- Carries the two folding blades of a clockwise drone propeller and locks by hand onto its motor.
- Datum: the motor's top face, z 0.
- Mount on the motor: 3.5 high, centre hole 9.5. It admits lugs through a slot 4.6 x 13.6; after a 70° twist they rise into notches 4.4 wide whose roof is at z 2.3.
- The anticlockwise motors' mount has a slot 3.6 x 15.2. This part must not enter it.
- A spring, 5.4 outside, pushes up at z 3. The 4 mm motor shaft ends at z 6.3; the part is pushed down 0.7 to lock.
- Blades pivot 11 either side of the axis, between z 6.4 and a cover plate at z 11.5. Their heels have flat flanks 5.5 from the pivot and should stop at 93° each way.
- Each pivot pin has a 2.5 tail to be riveted here. The plate's 2 mm thread-forming screw enters on the axis.
- Each blade pulls 150 N at 6,000 rpm, half of it here. Torque 0.15 N m.
- 40,000 a year.

Lugs, post and blade arms come out of one mould in glass-filled nylon, which also takes the thread-forming screw. The one fit that matters for balance is the bore on the motor shaft, so that is reamed to 4.02 after moulding. It holds the shaft over the last 3 mm.

The lugs are 4.2 mm wide and reach 6.6 from the axis. They pass their own mount's slot but are too wide for the 3.6 mm one. Two lugs share 0.15 N m, roughly 13 N each.

A 9.2 mm post rises through the mount to the cover plate. Below, it is hollowed to 5.9 for the spring.

The arms are 2 mm thick. Each pin's tail goes through a 2.6 hole and is riveted in a recess 0.6 deep. Half a blade's pull, 75 N, on 2.5 x 1.4 mm is about 21 MPa.

Between the blades stands a block 10.7 wide. Its faces lie 5.6 mm from the pivots, so the heels' flanks meet it just past a right angle.

The model, in CadQuery:

```python
"""Hub."""

import math
import cadquery as cq

SHAFT = 4
HUB_POST, LUG_Z, HUB_Z, BLADE_PIVOT, HUB_END = 9.2, (0.8, 2.3), (4.4, 6.4, 11.5), 11, 6
LUGS = {-1: (4.2, 6.6), 1: (3.2, 7.4)}  # width and reach by hand: too wide or too long for the other hand's mount
HUB_PILOT = (SHAFT + 0.02, 7)  # the reamed bore that centres and steadies the hub on the motor's shaft, and its end
PIN_HEAD = (4.6, 0.6)
PIN_TAIL = (2.5, 1.8, 3.8)
SPRING_TOP, SPRING_SEAT = 3, (5.34, 0.6)  # the spring's closed end coil is pressed into a seat in the motor's cap, and stays there when the propeller is off
MOUNT_SPRING = (5.4, 0.5, SPRING_TOP + SPRING_SEAT[1])

hand = -1

(z0, z1, z2), (width, reach), (pilot, end) = HUB_Z, LUGS[hand], HUB_PILOT
pivots = [(BLADE_PIVOT, 0), (-BLADE_PIVOT, 0)]

arms = (
    cq.Workplane("XY", origin=(0, 0, z0))
    .rect(2 * BLADE_PIVOT, HUB_POST - 1.4)
    .extrude(z1 - z0)
    .pushPoints(pivots)
    .circle(HUB_END - 0.4)
    .extrude(z1 - z0)
)

post = (
    cq.Workplane("XZ")
    .polyline([
        (0, LUG_Z[0]),
        (HUB_POST / 2, LUG_Z[0]),
        (HUB_POST / 2, z0 + 1),
        (HUB_POST / 2 - 0.08, z2),
        (0, z2),
    ])
    .close()
    .revolve(360, (0, 0), (0, 1))
)

# stops the folded blades
stop = cq.Workplane("XY", origin=(0, 0, z1)).rect(2 * 5.36, 6).extrude(z2 - z1, taper=0.6)

lug_height = LUG_Z[1] - LUG_Z[0]
lugs = (
    cq.Workplane("XY", origin=(0, 0, LUG_Z[0]))
    .circle(reach)
    .extrude(lug_height)
    .intersect(
        cq.Workplane("XY", origin=(0, 0, LUG_Z[0]))
        .box(width, 2 * reach + 2, lug_height, centered=(True, True, False))
    )
)

# The spring's recess, then the pilot bore, drilled upward, with the drill's point.
spring_radius = (MOUNT_SPRING[0] + 0.5) / 2
bore = (
    cq.Workplane("XZ")
    .polyline([
        (0, 0),
        (spring_radius, 0),
        (spring_radius - SPRING_TOP * math.tan(math.radians(0.6)), SPRING_TOP),
        (pilot / 2, SPRING_TOP),
        (pilot / 2, end),
        (0, end + pilot / 2 / math.tan(math.radians(59))),
    ])
    .close()
    .revolve(360, (0, 0), (0, 1))
)
vent = cq.Workplane("XY").circle(1.6 / 2).extrude(z2)

pin_holes = (
    cq.Workplane("XY", origin=(0, 0, z0))
    .pushPoints(pivots)
    .circle((PIN_TAIL[0] + 0.1) / 2)
    .extrude(z1 - z0)
    .pushPoints(pivots)
    .circle((PIN_TAIL[2] + 0.6) / 2)
    .extrude(PIN_HEAD[1])
)

result = arms.union(post).union(stop).union(lugs).cut(bore).cut(vent).cut(pin_holes)
```
